- Finishes the bottom edge of a dresser's front, between the mouldings that run under its two ends.
- Datum: the front face of the bottom rail, at its underside. The rail is 30 deep.
- The end mouldings are 15 thick, with their upper faces level with the datum. They are 1,524 apart and reach 15 forward of it.
- The posts at each side stand 9 forward of the rail.
- Expect knocks from feet and vacuum cleaners.
- 600 a year, in pale oak furniture.

Knocks come from the front and below, so the moulding needs a broad grip on the rail. It is a plain oak strip, 15 thick like its neighbours and 36 deep. Thirty of those millimetres lie under the rail, so nearly the whole underside of the rail is a long-grain glue face and no screws are needed.

The other 6 stand forward as a visible edge. The end mouldings reach 9 further, which repeats the 9 mm step between posts and rail.

It is 1,524 long and butts between the end mouldings. That leaves no play, so it is sawn a millimetre over and then trimmed square to the gap in its own case. The long edges are rounded to 1.5 mm, so that they don't splinter when struck.

CAD program (FreeCAD, mm):

```python
"""Front base moulding.

y = 0 is the front face of the rail and z = 0 the moulding's underside, so the brief's datum is at z = BASE_T.
"""

import FreeCAD as App
import Part
from FreeCAD import Vector

WIDTH = 1644
POST = 54
ARRIS = 1.5
BASE_T, BASE_OVER = 15, 6
RAIL_D = 30
INSIDE = WIDTH / 2 - POST

moulding = Part.makeBox(
    2 * (INSIDE - BASE_OVER),
    RAIL_D + BASE_OVER,
    BASE_T,
    Vector(-(INSIDE - BASE_OVER), -BASE_OVER, 0),
)
long_edges = [e for e in moulding.Edges if e.BoundBox.XLength > 1]
result = moulding.makeFillet(ARRIS, long_edges)
Part.show(result)
```
